We need the lowest cover for the left front corner of a hospital robot's lamp column, 20 a year. It closes the corner between a flat side panel and the slanted frame of the lamp opening.

Datum: column midline, x forward, y left, z up from the base collar's top.
- The side panel ends at x = 20, with its outer face at y = 130. A rubber backing strip lies at y = 127, from x = 10 to 30.
- The frame's slanted face runs at 45° from (120, 91) to (101.6, 109.4). It has M3 threads 16 mm from its front corner, at z = 29, 120.5, 212 and 303.5.
- The next cover starts at z = 387.7. Level seams are 2 mm, filled with sponge.

The corner should be well rounded. Expect disinfectant wipes, knocks from passing beds, stray UV, and 10 to 40 °C.

Twenty covers a year do not pay for a mould, and the shape curves in one direction only. A flat blank with one bend is enough. I choose 3 mm ASA, which stands UV better than ABS and brings the outside flush with the panel at y = 130. The blank is routed, as a laser would melt the edge and free hydrogen cyanide from the ASA, and bent hot over a form.

The bend is 45°, with an outside radius of 60 mm. It leaves about 25 mm of flat at the front, which lies on the slanted frame, and 39 mm of flat over the rubber strip at the rear. The rear edge stops 1.5 mm short of the panel.

The height is 383.7 mm, which keeps the 2 mm seams above and below. Four 3.9 mm holes take the M3 screws. Their 0.45 mm of play each way lets the plastic grow more than the metal behind it.

The part in FreeCAD (millimetres):

```python
"""Left lower cheek. z = 0 is its lower edge, 2 mm above the collar's top; x and y are the brief's. The heights among the constants count from the floor."""

import math
import FreeCAD as App
import Part
from FreeCAD import Vector

WALL = 3
COLLAR_TOP = 385
FRONT_X = 120
SIDE_Y = 130
PANEL_X = (-184, 20)
PANEL_GAP = 1.5
CAP_Z = 1544
TIER_GAP = 2
TIER = (CAP_Z - COLLAR_TOP - TIER_GAP) / 3
CHEEK_LEVELS = (COLLAR_TOP + TIER_GAP, COLLAR_TOP + TIER_GAP + TIER, 1137, CAP_Z)
CHEEK_R = 60
CHEEK_SCREW_Z = [414 + 91.5 * k for k in range(13)]
SURROUND_Y = 91
WING_SCREW = 16


def wing(z, out=0):
    """A cheek screw's place on the surround's slanted wing."""
    k = math.sqrt(0.5)
    return Vector(FRONT_X + (out - WING_SCREW) * k, SURROUND_Y + (out + WING_SCREW) * k, z)


def bore(d, z0, z1, z):
    """A cylinder square to the wing, from z0 to z1 outward of its inner face."""
    return Part.makeCylinder(d / 2, z1 - z0, wing(z, z0), Vector(1, 1, 0))


WING_LINE = FRONT_X + SURROUND_Y  # x + y along the surround's wings


def cheek_wall(height):
    """Bent sheet: a flat side, a 45 degree bend and a slanted wing."""
    inner = SIDE_Y - WALL
    r = CHEEK_R - WALL
    center = Vector(WING_LINE - inner - r * math.tan(math.radians(22.5)), inner - r, 0)

    def on_bend(radius, angle):
        a = math.radians(angle)
        return center + Vector(radius * math.cos(a), radius * math.sin(a), 0)

    k = math.sqrt(0.5)
    side_in = Vector(PANEL_X[1] + PANEL_GAP, inner, 0)
    side_out = Vector(PANEL_X[1] + PANEL_GAP, SIDE_Y, 0)
    wing_in = Vector(FRONT_X - 1.5, SURROUND_Y + 1.5, 0)
    wing_out = wing_in + Vector(WALL * k, WALL * k, 0)

    outline = Part.Wire([
        Part.LineSegment(side_in, on_bend(r, 90)).toShape(),
        Part.Arc(on_bend(r, 90), on_bend(r, 67.5), on_bend(r, 45)).toShape(),
        Part.LineSegment(on_bend(r, 45), wing_in).toShape(),
        Part.LineSegment(wing_in, wing_out).toShape(),
        Part.LineSegment(wing_out, on_bend(CHEEK_R, 45)).toShape(),
        Part.Arc(on_bend(CHEEK_R, 45), on_bend(CHEEK_R, 67.5), on_bend(CHEEK_R, 90)).toShape(),
        Part.LineSegment(on_bend(CHEEK_R, 90), side_out).toShape(),
        Part.LineSegment(side_out, side_in).toShape(),
    ])
    return Part.Face(outline).extrude(Vector(0, 0, height))


tier = 0

low, high = CHEEK_LEVELS[tier], CHEEK_LEVELS[tier + 1] - TIER_GAP
panel = cheek_wall(high - low)
for z in (z for z in CHEEK_SCREW_Z if low < z < high):
    panel = panel.cut(bore(3.9, -1, WALL + 1, z - low))

result = panel
Part.show(result)
```
